A delivery robot charges through two copper strips on its rear wall, at 29.2 V and 5 A. Design the piece that carries them and keeps them off the steel.

Measure from the midpoint between the strips. They lie level, 11 mm above and below it, each 85 x 8.5 mm with round ends and 10 mm thick. Each is held from behind by two M4 screws, 40 mm apart, through brass spacers 7 mm in diameter and 6 mm long. The wall is 1.21 mm steel with two round-ended openings, 90.5 x 13.5 mm. Two M4 studs are welded to its inner face at x ±50; their flanges are 5.5 mm wide and 1 mm high.

Behind the wall there is 118 mm of width, and sensor nuts begin 25 mm below the midpoint. If the robot drives hard into its dock, the strips take 150 N. Mop water may reach them. We need 300 a year.

Acetal insulates, takes up little water and mills cleanly, and 300 plates a year do not pay for a mould.

The body is 114 x 42 x 8 mm. Two raised surrounds, 90 x 13 mm, pass through the wall with 0.25 mm of play and stand 0.8 mm proud of it, so no strip comes near the steel edge. Each strip sits in a pocket 4 mm deep with 0.1 mm of play all round.

The pocket floor is 6 mm thick, the length of the spacers. Strip, spacer and cable lug therefore clamp metal to metal, and the plastic cannot creep and loosen the contact. The spacer holes are 7.2 mm.

The stud holes are 4.8 mm, with recesses 7 mm wide and 1.5 mm deep for the weld flanges, so the body lies flat on the wall. A 150 N push midway between the studs gives 3.75 N m. Counting only 6 mm of thickness, that is about 15 MPa.

The model, in build123d:

```python
"""Insulator. Its two surrounds stand through the rear wall; origin on its back."""

from build123d import *

COARSE = {3: 3.6, 4: 4.8, 5: 5.8}  # clearance holes, ISO 273 coarse series, where a hole meets a bent or welded piece
STRIP_PITCH = 22
STRIP = (85, 8.5)
SURROUND = (90, 13)
INSULATOR, SURROUND_H, STRIP_SUNK, STRIP_SCREWS, INSULATOR_STUDS = (114, 42, 8), 2, 4, 40, 100
STRIP_PLAY = 0.2
STUD_ROOM = (7, 1.5)
SPACER_HOLE = 7.2
SIDES = (1, -1)  # right, left


def corners(pitch, middle=(0, 0)):
    """The four points of a rectangular hole pattern."""
    return [(middle[0] + i * pitch[0] / 2, middle[1] + j * pitch[1] / 2) for i in SIDES for j in SIDES]


def pair(x, y=0):
    """A point and its mirror image."""
    return [(x, y), (-x, y)]


STRIPS = [(0, j * STRIP_PITCH / 2) for j in SIDES]

top = INSULATOR[2] + SURROUND_H
with BuildPart() as insulator:
    with BuildSketch():
        RectangleRounded(*INSULATOR[:2], 4)
    extrude(amount=INSULATOR[2])
    with BuildSketch(Plane.XY.offset(INSULATOR[2])):
        with Locations(*STRIPS):
            SlotOverall(*SURROUND)
    extrude(amount=SURROUND_H)
    with BuildSketch(Plane.XY.offset(top)):
        with Locations(*STRIPS):
            SlotOverall(STRIP[0] + STRIP_PLAY, STRIP[1] + STRIP_PLAY)
    extrude(amount=-STRIP_SUNK, mode=Mode.SUBTRACT)
    with Locations(*corners((STRIP_SCREWS, STRIP_PITCH))):
        Hole(SPACER_HOLE / 2)
    with Locations(*[(x, y, INSULATOR[2]) for x, y in pair(INSULATOR_STUDS / 2)]):
        CounterBoreHole(COARSE[4] / 2, STUD_ROOM[0] / 2, STUD_ROOM[1])  # room for the studs' flanges

result = insulator.part
```
